Forty robots a year, used indoors, need a front for the trunk. From the point midway between the hips (x forward, z up), frame ears with front faces at x = -4.15 stand at y = ±24, z = 82 and 140, with M2 screws coming through from behind that pass on a 20 N push; the rear shell meets this one at x = 6 up to z = 134, then slants to x = 24, z = 145 and rises, both being 54 mm wide at z = 62 and 78 mm from z = 116. Keep clear of leads bowing to x = 41, arm leads passing out through each flank near x = 8, z = 145, the frame's floor (to x = 15, y = ±20.3), 35 mm collars at x = 6, z = 124 with 39 mm drums turning beyond y = ±33, the 27.4 x 29 mm neck tilting -20° to 45° about x = 24, z = 142, the frame's two lugs that hold it (34 mm across both, from x = 15 to 33, up to z = 150.5), and the pelvis turning below z = 61.7.

This is a large, thin, curved cover with many neighbours that move. PA12 powder printing gives the shape without a mould. It prints with a 1.8 mm wall, and the loose powder is cleared out through the open back afterwards.

The screws arrive at least 10 mm behind the seam. Four 6.5 mm bosses therefore run from the front wall back to the ears and hold the inserts. One set of four screws then clamps rear shell, frame and front, and the push goes straight into the frame.

Each flank has a faceted socket with its floor at y = 32, which leaves 1 mm to the drum. A 36 mm hole clears the collar. The hem at z = 63 passes 1.3 mm above the pelvis.

The neck opening is 35.6 mm wide, with its lip blunted. Slots for the arm leads are open to the seam, so leads are laid in, not threaded. The breast has a badge and a ring in shallow lines, and two 1 mm holes.

The model, in build123d:

```python
"""Chest shell."""

from functools import cache
from math import hypot
from build123d import *

SHOULDER_X = 6
SHOULDER_Z = 124
NECK_X = 24
WALL = 1.8
CHEST_BOTTOM, CHEST_Y, CHEST_WAIST_Y, CHEST_WIDEST_Z = 63, 39, 27, 116
CHEST_SIDE = [
    (13, 57), (24.5, 72), (36, 88), (45, 105), (47.5, 121), (45, 135), (37, 146), (24, 152), (4, 156.5), (-12, 153.5), (-26, 144),
    (-36, 128), (-43, 104), (-47, 80), (-48, 57),
]
CHEST_CROWN = [2, 2.5, 3.5, 4.5, 5, 4.5, 3, 1.5, 1, 1.5, 2, 2.5, 2.5, 2.5, 2.5]  # how far each point falls away toward the flanks
CHEST_HEM = [(-60, 81), (-46, 81), (-41, 76), (-22, 76), (-13, CHEST_BOTTOM), (60, CHEST_BOTTOM)]  # cut away over the waist's leads
CHEST_SEAM = [(SHOULDER_X, 50), (SHOULDER_X, 134), (NECK_X, 145), (NECK_X, 170)]
SOCKET_Y = 32
SOCKET_FLOOR = [(-15, 138), (3, 149), (20, 144), (29, 134), (29, 120), (12, 84), (-23, 100)]
SOCKET_RIM = [(-21, 142), (4, 154), (26, 148.5), (39, 137), (41, 116), (24, 70), (-36, 98)]
YOKE_SLOT = [(1, 140), (17, 136.5), (21.5, 142), (19, 144), (10, 147.5), (1, 149, 2)]
COLLAR_Y, COLLAR_X = 17.8, (2, 43)
BADGE_Y, BADGE_Z, BADGE_TICKS = 10, (98, 125), (103, 115, 121)
NAVEL_Z, NAVEL_D, NAVEL_DOTS = 73, 15, (71.5, 74.5)
INSERT_D = 3
BOSS_D = 6.5
SHELL_GRIP = 2
PACK_X = (-25, -6)


def along(origin, way, x_dir=None):
    return Plane(origin, x_dir=x_dir, z_dir=way)


X, Y, Z = Vector(1, 0, 0), Vector(0, 1, 0), Vector(0, 0, 1)
COLLAR_D = 35
CRADLE_Y = 20.3
CRADLE_R = 10.7
SPINE_X = (-5.85, -4.15)


def sunk(seats, grip=SHELL_GRIP):
    """The mouths of the inserts under these screws."""
    return [seat.offset(-grip) for seat in seats]


TRUNK_SCREWS = [along((SPINE_X[0] - SHELL_GRIP, y, z), -X) for y in (-24, 24) for z in (82, 140)]
TRUNK_GRIP = SHELL_GRIP + SPINE_X[1] - SPINE_X[0]
PLANES = {"x": lambda at: Plane.YZ.offset(at), "y": lambda at: Plane.XZ.offset(-at), "z": lambda at: Plane.XY.offset(at)}
WAYS = {"x": X, "y": Y, "z": Z}


def outline(axis, at, corners):
    """A sketch square to an axis: corners are (y, z), (x, z) or (x, y)."""
    with BuildSketch(PLANES[axis](at)) as sketch:
        with BuildLine():
            Polyline(*[corner[:2] for corner in corners], close=True)
        make_face()
        for u, v, *radius in corners:
            if radius:
                fillet(sketch.vertices().sort_by_distance((u, v, 0))[0], radius[0])
    return sketch.sketch


def slab(axis, corners, start, end, bevel=(0, 0)):
    """An outline extruded along an axis, with the edges of its first and last face bevelled."""
    with BuildPart() as part:
        extrude(outline(axis, start, corners), end - start, dir=WAYS[axis])
        for size, last in zip(bevel, (0, -1)):
            if size:
                chamfer(part.edges().group_by(Axis((0, 0, 0), WAYS[axis]))[last], size)
    return part.part


def block(x, y, z, bevel=0):
    """A box between two x, two y and two z."""
    with BuildPart() as part:
        with Locations((sum(x) / 2, sum(y) / 2, sum(z) / 2)):
            Box(*(abs(b - a) for a, b in (x, y, z)))
        if bevel:
            chamfer(part.edges(), bevel)
    return part.part


def rod(axis, centre, d, start, end):
    """A cylinder along an axis, through a centre given as for an outline."""
    return Solid.make_cylinder(d / 2, end - start, Plane(PLANES[axis](start).from_local_coords(centre), z_dir=WAYS[axis]))


def turned(profile):
    """A profile of (radius, z) revolved about z."""
    with BuildPart() as part:
        revolve(outline("y", 0, profile), Axis.Z)
    return part.part


def cut(*tools):
    add(tools, mode=Mode.SUBTRACT)


def keep(region):
    add(region, mode=Mode.INTERSECT)


def both_sides(half):
    """An outline of (x, y) for y above 0, closed by its mirror image."""
    return half + [(x, -y, *radius) for x, y, *radius in reversed(half)]


def flipped(solid):
    return solid.mirror(Plane.XZ)


def inset(points, amounts):
    """An open run of points, each moved to its left."""
    moved = []
    for k, ((u, v), by) in enumerate(zip(points, amounts)):
        (u0, v0), (u1, v1) = points[max(k - 1, 0)], points[min(k + 1, len(points) - 1)]
        run = hypot(u1 - u0, v1 - v0)
        moved.append((u - by * (v1 - v0) / run, v + by * (u1 - u0) / run))
    return moved


def insert_holes(mouths, depth=5):
    """Holes for M2 heat-set inserts, with a lead-in."""
    tool = turned([(0, -depth), (INSERT_D / 2, -depth), (INSERT_D / 2, -0.3), (INSERT_D / 2 + 0.3, 0), (0, 0)])
    cut(*(mouth * tool for mouth in mouths))


def bosses(seats, start, end, d=BOSS_D):
    return [seat * rod("z", (0, 0), d, start, end) for seat in seats]


def chest_section(y, wall):
    points = inset(CHEST_SIDE, [wall + crown * (y != 0) for crown in CHEST_CROWN])
    with BuildSketch(PLANES["y"](y)) as sketch:
        with BuildLine():
            add(Edge.make_spline([Vector(*point) for point in points], parameters=list(range(len(points)))))
            Polyline(points[-1], (points[-1][0], 50), (points[0][0], 50), points[0])
        make_face()
    return sketch.sketch


@cache
def chest_band(wall=0):
    """Breast, yoke and back in one crowned band."""
    with BuildPart() as skin:
        loft([chest_section(y, wall) for y in (-CHEST_Y - 1, 0, CHEST_Y + 1)])
    return skin.part


@cache
def chest_skin(wall=0):
    flank = [(CHEST_WAIST_Y - wall, CHEST_BOTTOM - 1), (CHEST_Y - wall, CHEST_WIDEST_Z), (CHEST_Y - wall, 170)]
    with BuildPart() as hollow:
        loft(
            [outline("y", SOCKET_Y - wall, SOCKET_FLOOR), outline("y", CHEST_Y + 0.3 - 2 * wall, SOCKET_RIM), outline("y", CHEST_Y + 5, SOCKET_RIM)],
            ruled=True,
        )
    with BuildPart() as skin:
        add(chest_band(wall))
        keep(slab("x", flank + [(-y, z) for y, z in reversed(flank)], -60, 60))
        keep(slab("y", [(x + wall, z + wall) for x, z in CHEST_HEM] + [(60, 170), (-60, 170)], -50, 50))
        cut(hollow.part, flipped(hollow.part))
    return skin.part


def floor_plan(play=0):
    return both_sides([(15 + play, 10 + play, 3), (SHOULDER_X + 1.5 + play, CRADLE_Y + play, 3), (PACK_X[0] - 1.8 - play, CRADLE_Y + play, CRADLE_R)])


@cache
def chest_wall():
    back, front = COLLAR_X
    with BuildPart() as shell:
        add(chest_skin())
        cut(chest_skin(WALL))
        cut(slab("z", both_sides([(front, COLLAR_Y, 11), (back, COLLAR_Y, 2)]), 136, 170), slab("z", floor_plan(0.3), 60, 67))
        cut(slab("z", both_sides([(front + 1.5, COLLAR_Y - 1, 11), (back + 1, COLLAR_Y - 1)]), 137.2, 170))  # blunts the neck opening's lip
        cut(rod("y", (SHOULDER_X, SHOULDER_Z), COLLAR_D + 1, -40, 40))
        cut(slab("y", YOKE_SLOT, -40, 40))  # ways of the arms' leads, open to the seam
    return shell.part


def seam_side(x):
    return slab("y", CHEST_SEAM + [(x, 170), (x, 50)], -50, 50)


low, high = BADGE_Z
with BuildPart() as badge:
    add(block((25, 60), (-BADGE_Y, BADGE_Y), BADGE_Z))
    cut(block((25, 60), (1.3 - BADGE_Y, BADGE_Y - 1.3), (low + 1.3, high)))
    add([block((25, 60), (-3, 3), (z, z + 0.7)) for z in BADGE_TICKS])
    cut(chest_band(0.8))
with BuildPart() as navel:
    add(slab(
        "x",
        [(-NAVEL_D / 2, 60), (NAVEL_D / 2, 60), (NAVEL_D / 2, NAVEL_Z + NAVEL_D / 2, 7.4), (-NAVEL_D / 2, NAVEL_Z + NAVEL_D / 2, 7.4)],
        10,
        50,
    ))
    cut(rod("x", (0, NAVEL_Z), NAVEL_D - 4, 10, 50), chest_band(0.9))
with BuildPart() as shell:
    add(chest_wall())
    keep(seam_side(70))
    add([boss & chest_skin(WALL / 2) for boss in bosses(sunk(TRUNK_SCREWS, TRUNK_GRIP), -60, 0)])
    insert_holes(sunk(TRUNK_SCREWS, TRUNK_GRIP), 5.5)
    cut(badge.part, navel.part, *(rod("x", (0, z), 1, 10, 50) for z in NAVEL_DOTS))

result = shell.part
```
